This is the fixed pedestal of a robot arm, 300 a year. Datum: centre of its underside, z up.

- Below: plate with M16 bolts on a 250 square, Ø10 dowels at (90, 140) and (-90, -140).
- Top, z = 285: reducer with Ø190 pilot, Ø230 flange, eight M10 on Ø211, from 22.5°.
- Hanging from the reducer: a Ø212 case down to z = 198, and an 80 mm square motor at x = -60 down to z = 60, whose pinion and end screw reach 52 up into the case. The motor must come out sideways, toward +y.
- Side x = 149: connector hood 140 × 155 centred at z = 162, M6 on 124 × 139. Behind it: a cable seal for a Ø56 hole at y = 15, z = 142; a board on four M3 at y = -44 ± 13.5, z = 162 ± 43.5; an M5 earth screw at y = 10, z = 100.
- Ø16 stop pin pointing to +x at z = 267, 25 deep from x = 141, with a Ø36 buffer sleeve on it that seats there; it takes 14 kN.
- Tilting moment up to 2.3 kN m. Coolant splash.
- A 3 mm zero notch at the top rim, toward +y.

Weight at the floor does no harm and stiffness helps, so I choose cast iron, sand cast. A pattern is affordable at 300 a year, and a core forms the room for motor and cables.

The body is a round column on a 310 mm square foot, Ø296 at the bottom and tapering by 1.2° of draft. Walls are 14 mm. The top deck is 26 mm thick, so the reducer's M10 screws find full threads. A boss inside the wall backs the stop pin.

Two flat pads stand out at 149 mm, one for the hood and one toward +y for a 104 × 176 opening, wide enough for the 80 mm motor. With its pinion the motor is 190 long, so it drops by 52, moves at least 48 toward +x and tips out, pinion first. Six M5 threads round it take a cover.

The foot is spot-faced to 14 mm under the bolts. One dowel hole is round. The other is a slot, 0.02 wider than the pin and 1 mm longer, that points at the plate's centre, so small errors between the holes don't matter. Machined outer edges are chamfered 0.5 before painting. So is the mouth of the motor's opening, because hands reach past it and a sharp milled edge would cut them. Its inner edge, where the cutter leaves the curved cast wall, is broken with a file.

The part in build123d (millimetres):

```python
"""Base."""

import functools
import math
from typing import NamedTuple
from build123d import *

BASE_H = 285
LEAD = 0.5
SLIDE = 0.02
EDGE = 0.5  # chamfer on the machined outer edges and the mouth of the motor's opening
SLOT_TRAVEL = 1  # a dowel's slot is so much longer than wide
NOTCH_W, NOTCH_IN, NOTCH_L = 3, 2.5, 5  # at an axis' zero, one gauge blade drops into a notch in each of its links
STOP_TIGHT = 0.03
BUFFER_D = 36
J1_PIN_D, J1_PIN_DEEP, J1_STOP_X, J1_STOP_Z = 16, 25, 141, 267  # the base's pin is soft: it bends at 14 kN, takes 70 J, and is then renewed
FOOT = 310
FOOT_T = 16
FOOT_SEAT = 14
FOOT_R = 30
FOOT_BOLTS = 250
FOOT_DOWEL_D = 10
BASE_D = 296
DRAFT = 1.2  # of the column, its room, and the sides of foot and pads
BASE_WALL, DECK_T = 14, 26
PAD_X, PAD_W, PAD_TOP = 149, 156, 244
HATCH = (104, 176)
HATCH_R = 12
HATCH_Z = 124
BOX_Z = 162
WINDOW_D = 56
WINDOW_AT = (15, -20)
WINDOW_SEAL_T = 10
BATTERY_BOARD_AT = (-44, 0)


class Reducer(NamedTuple):
    flange: tuple  # diameter, thickness
    body: tuple  # pilot diameter, depth below the seat, diameter and height above it
    output: tuple  # diameter, height of its face, its diameter inside the case, its bore
    case_screws: tuple  # circle, number, thread
    output_screws: tuple


J1_REDUCER = Reducer((230, 18), (190, 34, 190, 30), (150, 34, 162, 69), (211, 8, 10), (128, 9, 10))
GEAR_CASE_D = 212
SCREWS = {2: (0.4, 2.4, 3.8, 1.5), 3: (0.5, 3.4, 5.5, 2.5), 4: (0.7, 4.5, 7, 3), 5: (0.8, 5.5, 8.5, 4), 6: (1, 6.6, 10, 5),
          8: (1.25, 9, 13, 6), 10: (1.5, 11, 16, 8), 12: (1.75, 13.5, 18, 10), 16: (2, 18, 24, 14)}


def across(y, x=0, z=0, way=1):
    """A face square to y, looking along +y (way 1) or -y (way -1)."""
    return Plane((x, y, z), x_dir=(1, 0, 0), z_dir=(0, way, 0))


def along(x, y=0, z=0, way=1):
    """A face square to x, looking along +x (way 1) or -x (way -1)."""
    return Plane((x, y, z), x_dir=(0, 1, 0), z_dir=(way, 0, 0))


def level(z, x=0, y=0, way=1):
    """A face square to z, looking up (way 1) or down (way -1)."""
    return Plane((x, y, z), x_dir=(1, 0, 0), z_dir=(0, 0, way))


def polar(radius, angle):
    return radius * math.cos(math.radians(angle)), radius * math.sin(math.radians(angle))


def outline(corners, plane):
    """A closed outline through (x, y) corners; a third number rounds that corner, or chamfers it if negative."""
    with BuildSketch(plane) as sketch:
        Polygon(*[corner[:2] for corner in corners], align=None)
        for x, y, *edge in corners:
            if edge:
                vertex = sketch.vertices().sort_by_distance((x, y, 0))[0]
                fillet(vertex, edge[0]) if edge[0] > 0 else chamfer(vertex, -edge[0])
    return sketch.sketch


def turn(profile, face=Plane.XY, mode=Mode.ADD, seam=180):
    """Revolves a section of (diameter, height) corners about the face's normal."""
    axis = Axis(face.origin, face.z_dir)
    radial = face.x_dir.rotate(Axis((0, 0, 0), face.z_dir), seam)
    side = Plane(face.origin, x_dir=radial, z_dir=radial.cross(face.z_dir))
    revolve(outline([(d / 2, *rest) for d, *rest in profile], side), axis, mode=mode)


def blend(body, radius, edges=None):
    """Fillets the hollow creases between the last feature and the rest of the body, or those among the edges given."""
    def hollow(edge):
        point = edge @ 0.5
        normals = [face.normal_at(point) for face in body.faces() if edge in face.edges()]
        step = normals[0] - normals[-1]
        return step.length > 0.2 and body.part.solid().is_inside(point + step.normalized() * 0.2)

    fillet((edges or body.edges(Select.LAST)).filter_by(hollow), radius)


def circle(diameter, count, start=0):
    return [polar(diameter / 2, start + k * 360 / count) for k in range(count)]


def grid(width, height, x=0, y=0):
    return [(x + i * width / 2, y + j * height / 2) for i, j in ((1, 1), (-1, 1), (-1, -1), (1, -1))]


class Holes(NamedTuple):
    """Like holes in one face. A thread is drawn at its major diameter, over a drilled hole three pitches deeper."""

    face: Plane
    spots: list
    d: float
    depth: float
    kind: str = "drilled"  # or tapped, reamed
    head: tuple = (0, 0)  # counterbore: diameter, depth
    sink: float = 0  # countersink: diameter
    fine: float = 0  # pitch, if it isn't the coarse one
    flat: bool = False  # drilled to a flat floor

    @property
    def pitch(self):
        return self.fine or SCREWS[self.d][0]

    @property
    def drill(self):
        """Diameter and depth of the drilled hole."""
        if self.kind == "tapped":
            return round(self.d - self.pitch + 0.001, 1), self.depth + 3 * self.pitch
        return (round(self.d) - (0.2 if self.d < 13 else 0.25), self.depth + 1) if self.kind == "reamed" else (self.d, self.depth)

    def places(self, lift=0):
        """Where a screw's head bears."""
        return [Location(self.face) * Pos(x, y, lift - self.head[1]) for x, y in self.spots]

    def threads(self):
        return [{"male": False, "d": self.d, "pitch": self.pitch, "from": list(self.face.from_local_coords((x, y, 0))),
                 "to": list(self.face.from_local_coords((x, y, -self.depth)))} for x, y in self.spots]


def tapped(face, spots, thread, depth, **more):
    return Holes(face, spots, thread, depth, "tapped", **more)


def stop_hole(face, pin_d, depth, **more):
    return Holes(face, CENTRE, pin_d - STOP_TIGHT, depth, "reamed", **more)


def drill(*groups):
    for holes in groups:
        core, deep = holes.drill
        mouth = [(holes.d, 0)]
        if holes.head[0]:
            mouth = [(holes.head[0], 0), (holes.head[0], -holes.head[1]), (holes.d, -holes.head[1])]
        if holes.sink:
            mouth = [(holes.sink, 0), (holes.d, (holes.d - holes.sink) / 2)]
        step = [(holes.d, -holes.depth), (core, -holes.depth)] if core < holes.d else []
        with BuildPart(mode=Mode.PRIVATE) as tool:
            turn([(0, 0.5), (mouth[0][0], 0.5), *mouth, *step, (core, -deep), (0, -deep - (0 if holes.flat else 0.3 * core))])
        with Locations(holes.face), Locations(*holes.spots):
            add(tool.part, mode=Mode.SUBTRACT)


class Seat(NamedTuple):
    """A stepped bore in a face: (diameter, depth) of each step; a third number is the lead-in of a step that fits."""

    face: Plane
    steps: list


def bore(*seats):
    for seat in seats:
        profile, top = [(0, 0)], 0
        for d, depth, *lead in seat.steps:
            profile += [(d + 2 * lead[0], -top), (d, -top - lead[0]), (d, -depth)] if lead else [(d, -top), (d, -depth)]
            top = depth
        turn([*profile, (0, -top)], seat.face, Mode.SUBTRACT)


class Pocket(NamedTuple):
    """A milled hollow in a face; its rounded corners run anticlockwise."""

    face: Plane
    corners: list
    depth: float


def rounded(corners, radius):
    return [(x, y, radius) for x, y in corners]


def hollow_out(*pockets):
    for pocket in pockets:
        extrude(outline(pocket.corners, pocket.face), -pocket.depth, mode=Mode.SUBTRACT)


class Slot(NamedTuple):
    """A dowel's seat about the face's origin: close on its flanks, and free along x."""

    face: Plane
    width: float
    depth: float


def dowel_slot(face, spot, pin_d, depth):
    """It points at the face's origin, in line with the other dowel, so its pin only clocks the piece."""
    place = face.from_local_coords(spot)
    return Slot(Plane(place, x_dir=place - face.origin, z_dir=face.z_dir), pin_d + SLIDE, depth)


def cut_slot(slot):
    with BuildSketch(slot.face) as sketch:
        SlotCenterToCenter(SLOT_TRAVEL, slot.width)
    extrude(sketch.sketch, -slot.depth, mode=Mode.SUBTRACT)


def rim(body, face):
    """The edges round the body's flat end that lies in the face."""
    return body.faces().filter_by(face).sort_by_distance(face.origin)[0].outer_wire().edges()


def break_rims(body, *faces):
    for face in faces:
        chamfer(rim(body, face), EDGE)


def on_rim(face, diameter, toward):
    """The place of a zero notch in a round face's edge, with x outward."""
    return Plane(face.origin + Vector(toward) * diameter / 2, x_dir=toward, z_dir=face.z_dir)


def zero_notch(*places, length=NOTCH_L):
    for place in places:
        with BuildSketch(place) as slot:
            SlotCenterPoint((NOTCH_W, 0), (NOTCH_W / 2 - NOTCH_IN, 0), NOTCH_W)
        extrude(slot.sketch, -length, mode=Mode.SUBTRACT)


def block(width, height, low, high, at=(0, 0), radius=0, mode=Mode.ADD):
    with BuildSketch(level(low, *at)) as sketch:
        RectangleRounded(width, height, radius) if radius else Rectangle(width, height)
    extrude(sketch.sketch, high - low, mode=mode)


BASE_TOP_D = BASE_D - 2 * (BASE_H - FOOT_T) * math.tan(math.radians(DRAFT))


@functools.cache
def base_body():
    with BuildPart() as body:
        with BuildSketch():
            RectangleRounded(FOOT, FOOT, FOOT_R)
        extrude(amount=FOOT_T, taper=DRAFT)
        turn([(0, FOOT_T), (BASE_D, FOOT_T), (BASE_TOP_D, BASE_H), (0, BASE_H)])
        blend(body, 5)
        with BuildSketch(Plane.YZ.offset(PAD_X)) as pad:
            Trapezoid(PAD_W, PAD_TOP - 8, 90 - DRAFT, align=(Align.CENTER, Align.MIN))
            fillet(pad.vertices().group_by(Axis.Y)[-1], 4)
        # One pad for the connector box, and one for the hatch
        for angle, front in ((0, (20, PAD_W)), (90, (PAD_W, 20))):
            extrude(Rot(0, 0, angle) * Pos(0, 0, 8) * pad.sketch, -50)
            block(*front, FOOT_T, PAD_TOP, polar(PAD_X + 10, angle), mode=Mode.SUBTRACT)
        blend(body, 3, body.edges().filter_by_position(Axis.Z, PAD_TOP / 2, PAD_TOP + 1))
    return body.part


@functools.cache
def base_room():
    low_d, deck = BASE_D - 2 * BASE_WALL, BASE_H - DECK_T
    top_d, mouth = low_d - 2 * deck * math.tan(math.radians(DRAFT)), J1_REDUCER.body[0] - 6
    with BuildPart() as room:
        turn([(0, 0), (low_d, 0), (top_d, deck, 10), (mouth, deck), (mouth, BASE_H), (0, BASE_H)])
        # Boss behind the stop's pin
        turn([(0, GEAR_CASE_D / 2 + 5), (J1_PIN_D + 14, GEAR_CASE_D / 2 + 5, 3), (J1_PIN_D + 14, J1_STOP_X), (0, J1_STOP_X)], along(0, z=J1_STOP_Z), Mode.SUBTRACT)
    return room.part


def case_circle(reducer):
    pcd, count, _ = reducer.case_screws
    return circle(pcd, count, 180 / count)


def flipped(spots):
    """The same places, seen from the other side of a face."""
    return [(x, -y) for x, y in spots]


FOOT_SPOTS, DOWEL_SPOTS = grid(FOOT_BOLTS, FOOT_BOLTS), [(90, 140), (-90, -140)]
BOX_SPOTS = grid(124, 139)
BOARD_SPOTS = grid(27, 87)
HATCH_SPOTS = [(x, y) for x in (-60, 60) for y in (-96, 0, 96)]
CENTRE = [(0, 0)]
PAD = along(PAD_X, z=BOX_Z)
BASE_SEAT = Seat(level(BASE_H), [(J1_REDUCER.body[0], DECK_T + 1, LEAD)])
BASE_WINDOW = Seat(along(PAD_X, WINDOW_AT[0], BOX_Z + WINDOW_AT[1]), [(WINDOW_D, WINDOW_SEAL_T, LEAD), (WINDOW_D - 5, 27)])
BASE_HATCH = Pocket(across(PAD_X, z=HATCH_Z), rounded(grid(*HATCH), HATCH_R), 32)
BASE_HATCH_SCREWS = tapped(BASE_HATCH.face, HATCH_SPOTS, 5, 11)
BASE_STOP_SEAT = Seat(along(J1_STOP_X + 3, z=J1_STOP_Z), [(BUFFER_D + 2, 3)])
BASE_CASE_SCREWS = tapped(level(BASE_H), case_circle(J1_REDUCER), 10, DECK_T + 3)
BASE_BOLTS = Holes(level(0, way=-1), FOOT_SPOTS, 20, FOOT_T + 1)
BASE_SPOT_FACES = [Seat(level(FOOT_T + 1, x, y), [(32, FOOT_T + 1 - FOOT_SEAT)]) for x, y in FOOT_SPOTS]
BASE_DOWEL = Holes(BASE_BOLTS.face, flipped(DOWEL_SPOTS)[:1], FOOT_DOWEL_D, FOOT_T + 1, "reamed")
BASE_SLOT = dowel_slot(BASE_BOLTS.face, flipped(DOWEL_SPOTS)[1], FOOT_DOWEL_D, FOOT_T + 1)
BASE_BOX_SCREWS = tapped(PAD, BOX_SPOTS, 6, 13)
BASE_STANDOFFS = tapped(PAD, [(x + BATTERY_BOARD_AT[0], y + BATTERY_BOARD_AT[1]) for x, y in BOARD_SPOTS], 3, 7)
BASE_EARTH_SCREW = tapped(PAD, [(10, -62)], 5, 9)
BASE_STOP = stop_hole(along(J1_STOP_X, z=J1_STOP_Z), J1_PIN_D, J1_PIN_DEEP, flat=True)
BASE_ZERO = on_rim(BASE_SEAT.face, BASE_TOP_D, (0, 1, 0))


def pad_rim(face):
    """A pad's sides and top; below, it runs into the foot."""
    return rim(base_body(), face).filter_by_position(Axis.Z, PAD_TOP / 2, PAD_TOP + 1)


with BuildPart() as base:
    add(base_body())
    break_rims(base, BASE_BOLTS.face, BASE_SEAT.face)
    for face in (PAD, BASE_HATCH.face):
        edge = Wire(pad_rim(face))
        sweep(outline(circle(2 * EDGE, 4), Plane(edge @ 0, x_dir=face.z_dir, z_dir=edge % 0)), edge, mode=Mode.SUBTRACT)
    add(base_room(), mode=Mode.SUBTRACT)
    bore(BASE_SEAT, BASE_WINDOW, BASE_STOP_SEAT, *BASE_SPOT_FACES)
    hollow_out(BASE_HATCH)
    # Hands reach past the opening's mouth; its edge inside the cast wall is broken with a file
    opening = base.faces().filter_by(BASE_HATCH.face).sort_by_distance(BASE_HATCH.face.origin)[0].inner_wires()[0]
    chamfer(opening.edges(), EDGE)
    drill(BASE_CASE_SCREWS, BASE_BOLTS, BASE_DOWEL, BASE_BOX_SCREWS, BASE_HATCH_SCREWS, BASE_STANDOFFS, BASE_EARTH_SCREW, BASE_STOP)
    cut_slot(BASE_SLOT)
    zero_notch(BASE_ZERO)

result = base.part
```
